A backing plate is wanted for two push buttons and a key switch on a mobile robot. It should mark the three as one group and stiffen the thin wall they are pushed against.

The wall is 1.5 mm sheet, 56 high and flat for at least 135 to either side of the middle control. The controls' centres are 23 above its lower edge and 44 apart. Two M4 button-head screws, 7.6 across the head, hold the wall 18 above those centres: seen from outside, one is 80 to the right of the middle control and one 115 to the left. The controls are standard 22 mm units for a panel hole of 22.3, with collars 26 and 28 across. Their ring nuts can clamp up to 6 mm of panel. The plate lies on the outside of the wall, under the collars, and may not reach past the wall's lower or upper edge.

Expect pushes of 50 N, gloves and workshop dust. 100 a year.

The ring nuts already clamp whatever lies under the collars, so the plate needs no screws or welds of its own. It is a flat blank of 1.5 mm DC01, laser-cut and painted. With the wall it makes 3 mm of panel, half of what the nuts can take, and doubles the metal under each push.

Three 22.3 holes sit 44 apart on its centre line. The outline is 144 x 44 with 2 mm corners. In height it reaches 22 to either side of the controls' centres. That stops 1 above the wall's lower edge and leaves a rim of 8 to 9 round the collars, enough to show as a frame. At the ends, 17 of metal remains beyond the outer holes, and the nearer screw's head clears the plate by 4.

A fold round the edge would be stiffer but would stand off the wall and collect dust.

CAD program (CadQuery, mm):

```python
"""Button plate. Its origin is the middle control's centre on the wall's outer face, 23 above the wall's lower edge; x runs along the wall, y up and z outward."""

import cadquery as cq

skin = 1.5  # thickness of the plate, as of the wall
button_hole = 22.3
neck_button_pitch, button_plate = 44, (144, 44)

plate = (
    cq.Workplane("XY")
    .rect(*button_plate)
    .extrude(skin)
    .edges("|Z")
    .fillet(2)
    .faces(">Z")
    .workplane(origin=(0, 0, skin))
    .pushPoints([(k * neck_button_pitch, 0) for k in (-1, 0, 1)])
    .hole(button_hole)
)

result = plate
```
